- Holds the middle of a 20 mm guide shaft under the frame of a bag gripper, and stops the two carriages that slide on that shaft.
- Datum: shaft axis at mid-length. The frame's underside is 31 mm above it, with four M6 threads at 35 mm along the shaft × 54 mm across.
- Each carriage comes to rest against a 34 mm buffer washer on the shaft, 25 mm from the datum on either side, and presses with 250 N.
- Downward load on the shaft: about 300 N in a sideways stop.
- Seven 6 mm tubes and cables, in two layers of up to four, cross the shaft here, directly under the frame.
- A 10 mm air hose passes below one of the two in each gripper and needs an M6 thread for its clip, 16 mm from the datum along the shaft.
- The shaft must not creep endways.
- 80 a year.

The block has to carry a shaft, pass a bundle of tubes over it and give a stop face at each end. I mill it from 6061-T6.

It is 50 mm long, so its end faces put the buffers where the carriages need them. The lower part is 36 mm wide and backs the whole 34 mm buffer. The foot widens to 66 mm for the four screws and is 19 mm thick.

A channel 25 × 15 mm runs across the top for the tubes, which leaves 6 mm of metal over the 20 mm bore. The bore goes straight through and is reamed in one pass, with a lead-in at both ends for threading the shaft.

An M6 set screw from below holds the shaft endways. A second M6 hole beside it takes the hose clip. The lower long edges have 5 mm chamfers, which stay outside the buffer's circle.

The part in build123d (millimetres):

```python
"""Centre support. Holds the middle of a guide shaft, which runs along X through the origin."""

from build123d import *

SHEET = 6  # thickness of the frame's plate; GUIDE_Z counts from its top face
LEAD = 0.5  # lead-in chamfer of the bore
CLEAR = {3: 3.4, 4: 4.5, 5: 5.5, 6: 6.6}  # clearance holes
GUIDE_Z = -37
GUIDE_D = 20
SUPPORT_W, SUPPORT_L, SUPPORT_FOOT, SUPPORT_BOSS, SUPPORT_EDGE = 50, 66, 19, 36, 5
SUPPORT_HOLES = (35, 54)
CHANNEL_W, CHANNEL_H = 25, 15  # way for two layers of four tubes
HOSE_SCREW_X = 16


def aim(at, way, x=None):
    """A place whose Z points the given way."""
    return Location(Plane(origin=at, z_dir=way, x_dir=x))


X = Vector(1, 0, 0)
Z = Vector(0, 0, 1)
SIDES = (-1, 1)
SUPPORT_SCREWS = [(i * SUPPORT_HOLES[0] / 2, j * SUPPORT_HOLES[1] / 2) for i in SIDES for j in SIDES]
UP = (Align.CENTER, Align.CENTER, Align.MIN)
DOWN = (Align.CENTER, Align.CENTER, Align.MAX)


def drill(places, d, depth, point=True):
    """Holes into the piece being built, from each place along its -Z; a blind one ends in the drill's point."""
    with Locations(*places):
        Cylinder(d / 2, depth, align=DOWN, mode=Mode.SUBTRACT)
        if point:
            with Locations(Pos(0, 0, -depth) * Rot(180, 0, 0)):
                Cone(d / 2, 0, 0.3 * d, align=UP, mode=Mode.SUBTRACT)


def mouth(places, d, lead=LEAD):
    """The 45 degree lead-in, or countersink, of holes of that diameter."""
    with Locations(*places):
        Cone(d / 2, d / 2 + lead, lead, align=DOWN, mode=Mode.SUBTRACT)


top = -SHEET - GUIDE_Z
with BuildPart() as support:
    with Locations((0, 0, top)):
        Box(SUPPORT_W, SUPPORT_L, SUPPORT_FOOT, align=DOWN)
        Box(SUPPORT_W, SUPPORT_BOSS, top + SUPPORT_BOSS / 2, align=DOWN)
    chamfer(support.edges().filter_by(Axis.X).group_by(Axis.Z)[0], SUPPORT_EDGE)
    with Locations((0, 0, top)):
        Box(CHANNEL_W, SUPPORT_L, CHANNEL_H, align=DOWN, mode=Mode.SUBTRACT)
    drill([(x, y, top) for x, y in SUPPORT_SCREWS], CLEAR[6], SUPPORT_FOOT, False)
    ends = [aim(s * SUPPORT_W / 2 * X, s * X) for s in SIDES]
    drill(ends[:1], GUIDE_D, SUPPORT_W, False)
    mouth(ends, GUIDE_D)
    drill([aim((x, 0, -SUPPORT_BOSS / 2), -Z) for x in (0, -HOSE_SCREW_X)], 6, SUPPORT_BOSS / 2, False)  # set screw and hose clip

result = support.part
```
